Design the moving plate of a linear slide. Datum: slide centre line, z up from the slide's underside, x along it; mm.

- Straddles a rail with 8 mm shafts at y ±15.5, z 40. The rail reaches z 45.3, and y ±18 from z 30, but only ±17 from z 34 up.
- Carries four rollers, 24 × 11, inner ring 12.4, at y ±29.5, z 40. Their pins have 9 mm journals and 13 × 3 heads, and go in from above. Those on the +y side are eccentric by 0.4 mm, to set the rollers against the shafts.
- Top face at z 56: M5 at x ±42.5 and ±10, y ±38.5; 5 mm dowels at x 0, y ±30.
- Each end takes a belt clamp: stem 18 wide, tee 21 × 2.3 from z 47.5, head 33 wide, M4 screws at y ±12.5, z 52, and 5 mm of take-up.
- End caps: M4 at y ±32, z 48.5; 4 mm holes at y ±38, z 37.
- Flag on the -y side: M3 at x 0, z 34.5, 44.5 and 50.5.
- A roller pushes up to 400 N outward and 160 N axially.
- At most 110 long. 400 a year.

Roller holes, dowels and clamp slot must agree in one piece, so the carriage is milled from 6061-T6, reamed and anodised. It measures 98 × 90 × 26 mm.

The rollers stand 50 mm apart along the slide, in wells of 26 mm that leave 1 mm around them, or 0.6 mm on the side to which an eccentric pin shifts its roller. In each well an 11.5 mm boss stands 1 mm proud and touches only the inner ring. Counterbores 3.2 mm deep sink the pin heads below the mounting face.

A tunnel 41 mm wide clears the rail. The T-slot above it guides the clamp's tee, so belt pull cannot tip the clamp. It leaves a roof of 6.1 mm. The rollers spread the carriage with at most 2 × 400 N, 13 mm below the roof's middle: 10.4 N m, or about 21 MPa over the 78 mm between the end recesses.

Those recesses are 10 mm deep and 34 mm wide, and let the clamp heads draw in by a whole tooth.

The model, in FreeCAD:

```python
"""Carriage."""

import FreeCAD as App
import Part
from FreeCAD import Vector

CORE = {3: 2.5, 4: 3.3, 5: 4.2}
LEAD_IN, SMALL_LEAD_IN = 0.5, 0.3
DOWEL_D = 5
DOWEL_SEAT = DOWEL_D - 0.02  # where an m6 dowel is pressed in
SIDE_SLOT_Z = 14.5
ROD_Y = 15.5
ROD_Z = 40
ROOM_R = 3.5
CAR_L, CAR_W, CAR_LOW, CAR_TOP, CAR_BEVEL = 98, 90, 30, 56, 1
TUNNEL_Y, TUNNEL_Z = 20.5, 46
CHANNEL_OPEN, CHANNEL_W, CHANNEL_Z, CHANNEL_H = 18.1, 21.4, 47.4, 2.5  # T-slot that keeps the belt from tipping its clamps
RECESS_X, RECESS_Y = 39, 17  # leaves each belt clamp a whole tooth of take-up
ROLLER_W = 11
ROLLER_TO_ROD = 14
ROLLER_X, ROLLER_Y = 25, ROD_Y + ROLLER_TO_ROD
ROLLER_TOP = ROD_Z + ROLLER_W / 2
WELL_D, WELL_Z, BOSS_D = 26, 46.5, 11.5
PIN_HOLE, PIN_CBORE_D, PIN_CBORE_DEPTH = 9, 13.5, 3.2
MOUNT_X, MOUNT_X_INNER, MOUNT_Y, MOUNT_THREAD, MOUNT_DRILL = 42.5, 10, 38.5, 11, 14
DOWEL_Y, DOWEL_DEPTH, DOWEL_DRILL = 30, 6, 8
END_THREAD, END_DRILL = 8, 10
DRAW_Y = 12.5
DRAW_Z = 52
DRAW_THREAD = 16
DRAW_DRILL = 18.5
FLAG_SCREWS_Z = (34.5, 44.5)
WIPER_SCREW = (32, 48.5)
PEG_AT = (38, 37)
PEG_HOLE = 4
PEG_L = 2
FLAG_T = 2
FLAG_LOW = 7.5
FLAG_RAISE = SIDE_SLOT_Z - FLAG_LOW - FLAG_T / 2
FLAG_HOLES_Z = (*FLAG_SCREWS_Z, FLAG_SCREWS_Z[1] + FLAG_RAISE)
DOWN = Vector(0, 0, -1)


def blind_hole(d, depth, pilot_d, pilot_depth, at, way=DOWN):
    """A tapped or reamed hole from a point, going that way, with the drilled hole under it."""
    hole = Part.makeCylinder(d / 2, depth, at, way)
    return hole.fuse(Part.makeCylinder(pilot_d / 2, pilot_depth, at, way))


def mouth(d, at, size=LEAD_IN):
    """The lead-in chamfer of a hole down from a point."""
    return Part.makeCone(d / 2 + size, d / 2, size, at, DOWN)


def long_box(width, low, height):
    """A box along the whole carriage, centred on its middle."""
    return Part.makeBox(CAR_L, width, height, Vector(-CAR_L / 2, -width / 2, low))


body = long_box(CAR_W, CAR_LOW, CAR_TOP - CAR_LOW)
long_edges = [
    e for e in body.Edges
    if abs(e.CenterOfMass.z - CAR_TOP) < 0.01 and abs(abs(e.CenterOfMass.y) - CAR_W / 2) < 0.01
]
body = body.makeChamfer(CAR_BEVEL, long_edges)

# recesses for the belt clamps' heads
recess_l = CAR_L - 2 * RECESS_X
for x in (-CAR_L / 2, CAR_L / 2):
    recess = Part.makeBox(recess_l, 2 * RECESS_Y, CAR_TOP - CAR_LOW, Vector(x - recess_l / 2, -RECESS_Y, CAR_LOW))
    upright = [e for e in recess.Edges if e.BoundBox.ZLength > 1]
    body = body.cut(recess.makeFillet(ROOM_R, upright))

body = body.cut(long_box(2 * TUNNEL_Y, 0, TUNNEL_Z))
body = body.cut(long_box(CHANNEL_OPEN, 0, CHANNEL_Z))
body = body.cut(long_box(CHANNEL_W, CHANNEL_Z, CHANNEL_H))

# roller wells, each with a boss for the inner ring
for x in (-ROLLER_X, ROLLER_X):
    for y in (-ROLLER_Y, ROLLER_Y):
        well = Part.makeCylinder(WELL_D / 2, WELL_Z, Vector(x, y, 0))
        boss = Part.makeCylinder(BOSS_D / 2, WELL_Z - ROLLER_TOP, Vector(x, y, ROLLER_TOP))
        body = body.cut(well.cut(boss))
        body = body.cut(Part.makeCylinder(PIN_HOLE / 2, CAR_TOP, Vector(x, y, 0)))
        body = body.cut(Part.makeCylinder(PIN_CBORE_D / 2, PIN_CBORE_DEPTH, Vector(x, y, CAR_TOP), DOWN))
        body = body.cut(mouth(PIN_HOLE, Vector(x, y, CAR_TOP - PIN_CBORE_DEPTH), SMALL_LEAD_IN))

for s in (-1, 1):
    for x in (-MOUNT_X, -MOUNT_X_INNER, MOUNT_X_INNER, MOUNT_X):
        body = body.cut(blind_hole(5, MOUNT_THREAD, CORE[5], MOUNT_DRILL, Vector(x, s * MOUNT_Y, CAR_TOP)))
    dowel_at = Vector(0, s * DOWEL_Y, CAR_TOP)
    body = body.cut(blind_hole(DOWEL_SEAT, DOWEL_DEPTH, DOWEL_D - 0.2, DOWEL_DRILL, dowel_at))
    body = body.cut(mouth(DOWEL_SEAT, dowel_at))

for e in (-1, 1):
    inward = Vector(-e, 0, 0)
    for s in (-1, 1):
        wiper_at = Vector(e * CAR_L / 2, s * WIPER_SCREW[0], WIPER_SCREW[1])
        body = body.cut(blind_hole(4, END_THREAD, CORE[4], END_DRILL, wiper_at, inward))
        peg_at = Vector(e * CAR_L / 2, s * PEG_AT[0], PEG_AT[1])
        body = body.cut(Part.makeCylinder(PEG_HOLE / 2, PEG_L + 1, peg_at, inward))
        draw_at = Vector(e * RECESS_X, s * DRAW_Y, DRAW_Z)
        body = body.cut(blind_hole(4, DRAW_THREAD, CORE[4], DRAW_DRILL, draw_at, inward))

for z in FLAG_HOLES_Z:
    body = body.cut(blind_hole(3, END_THREAD, CORE[3], END_DRILL, Vector(0, -CAR_W / 2, z), Vector(0, 1, 0)))

result = body.removeSplitter()
Part.show(result)
```
